Cutting power in a gear hobbing machine climbs a vertical splined shaft (ISO 14, 8 x 46 x 54 mm) and must leave it at any height over 500 mm of carriage travel, through a mitre gear that rides in the carriage and drives an equal one, 25 teeth of module 5, on a horizontal shaft. Measured up from where the axes cross, the carriage has seats for two 6014 bearings at 100 to 120 mm and 190 to 210 mm, with a wall between their outer rings, and below 100 mm a bore of 140 mm. The gear turns at up to about 500 rpm in oil and carries 795 N m when the drive's shear pin breaks; 60 are needed a year.

Gear, hub and bearing journal are one piece, because the 54 mm spline has to pass through a 70 mm bearing bore. It leaves 8 mm of wall there, too little for a separate keyed hub.

At 795 N m the teeth carry 795 / 0.0526 = 15.1 kN at mid-face. Over a 28 mm face that is about 15,100 / (28 x 4.2) x 2.5 = 320 MPa at the root, so the part is 20MnCr5, case-hardened. The tips are 132 mm across and pass the 140 mm bore.

The spline is engaged over 83 mm, which keeps its flanks at 31,800 / (8 x 83 x 4) = 12 MPa while they slide. Above it the bore opens to 56 mm.

An 80 mm shoulder meets the lower bearing. The upper one has no shoulder: a locknut on an M70 thread presses it down and takes the play out of both. Between the seats the journal drops to 69 mm.

It is turned, broached, and its teeth milled on five axes; the seats are ground after hardening. Without a relief the lower seat would meet the 80 mm shoulder in a sharp corner that a grinding wheel can't finish. So the seat has a groove at that shoulder, 2 mm wide and 0.3 mm deep, which still leaves 7.7 mm of wall over the spline.

The model, in CadQuery:

```python
"""Sliding mitre."""

from math import acos, asin, atan2, cos, hypot, pi, radians, sin, tan
import cadquery as cq

SIDES = (-1, 1)
TIGHT = 0.015
BEVEL_M = 5
MITRE_TEETH = 25
MITRE_BACK = 100
PRESSURE, MITRE_BACKLASH = radians(20), 0.04  # backlash of a pair, in modules
LARGE_SPLINE = (46, 54, 9)
RUN_OUT = 3
RELIEF = (2, 0.3)  # groove for the grinding wheel at the lower seat's shoulder: width and depth


def half_tooth(m, z, r, backlash):
    """Half the angle that a 20 degree involute tooth takes at radius r, less its share of the backlash."""
    base = m * z / 2 * cos(PRESSURE)
    rolled = acos(base / max(r, base))
    return (pi / 2 - backlash / 2) / z + tan(PRESSURE) - PRESSURE - tan(rolled) + rolled


def splined(size, length):
    """ISO 14 straight-sided spline of eight teeth, centred on its tips."""
    minor, major, width = size
    root, tip = asin(width / minor), asin(width / major)

    def at(d, angle):
        return d / 2 * cos(angle), d / 2 * sin(angle)

    section = cq.Workplane("XY").moveTo(*at(minor, -root))
    for i in range(8):
        a = i * pi / 4
        section = (
            section.lineTo(*at(major, a - tip))
            .threePointArc(at(major, a), at(major, a + tip))
            .lineTo(*at(minor, a + root))
            .threePointArc(at(minor, a + pi / 8), at(minor, a + pi / 4 - root))
        )
    return section.close().extrude(length)


def bevel_gear(z, mate, face, back, hub, shaft):
    """A straight bevel gear with its apex at the origin, and a hub that ends at z = back.
    The shaft goes on from there; each step is (diameter, the z where it ends)."""
    m, cone = BEVEL_M, atan2(z, mate)
    length, virtual = m * hypot(z, mate) / 2, z / cos(cone)
    toe = 1 - face / length

    def heel(height, scale=1):
        return scale * (length * sin(cone) + height * cos(cone)), scale * (length * cos(cone) - height * sin(cone))

    def flank(height, side):
        r = m * virtual / 2 + height
        angle = pi / virtual - half_tooth(m, virtual, r, MITRE_BACKLASH)
        return r * cos(angle) - m * virtual / 2, side * r * sin(angle)

    rim, dish = heel(-2.6 * m), heel(-1.8 * m, toe)
    neck = min(hub / 2, rim[0] - 1)
    profile = [(0, dish[1]), dish, heel(m, toe), heel(m), rim, (neck, rim[1]), (neck, back)]
    end = back
    for d, to in shaft:
        profile += [(d / 2, end), (d / 2, to)]
        end = to
    profile.append((0, end))
    body = cq.Workplane("XZ").polyline(profile).close().revolve(360, (0, 0, 0), (0, 1, 0))

    # The gap between two teeth, drawn square to the pitch cone
    apex = cq.Plane(origin=(0, 0, 0), xDir=(cos(cone), 0, -sin(cone)), normal=(sin(cone), 0, cos(cone)))
    sections = []
    for scale in (toe - 0.05, 1.05):
        left, right = (
            [tuple(scale * v for v in flank(h * m, side)) for h in (-1.2, 0, 1.2)] for side in SIDES
        )
        gap = (
            cq.Workplane(apex)
            .workplane(offset=scale * length)
            .moveTo(*left[0])
            .threePointArc(left[1], left[2])
            .lineTo(*right[2])
            .threePointArc(right[1], right[0])
            .close()
        )
        sections.append(gap.val())
    cutter = cq.Workplane(obj=cq.Solid.makeLoft(sections, True))
    for i in range(z):
        body = body.cut(cutter.rotate((0, 0, 0), (0, 0, 1), (i + 0.5) * 360 / z))
    return body


shaft = [
    (70 - 2 * RELIEF[1], MITRE_BACK + RELIEF[0]),
    (70 + TIGHT, MITRE_BACK + 20),
    (69, 190),
    (70 + TIGHT, 210 - RUN_OUT),
    (70, 225),
]
gear = bevel_gear(MITRE_TEETH, MITRE_TEETH, 28, MITRE_BACK, 80, shaft)
gear = gear.cut(splined(LARGE_SPLINE, 130))
gear = gear.cut(cq.Workplane("XY", origin=(0, 0, 130)).circle(56 / 2).extrude(225 - 130))

result = gear
```
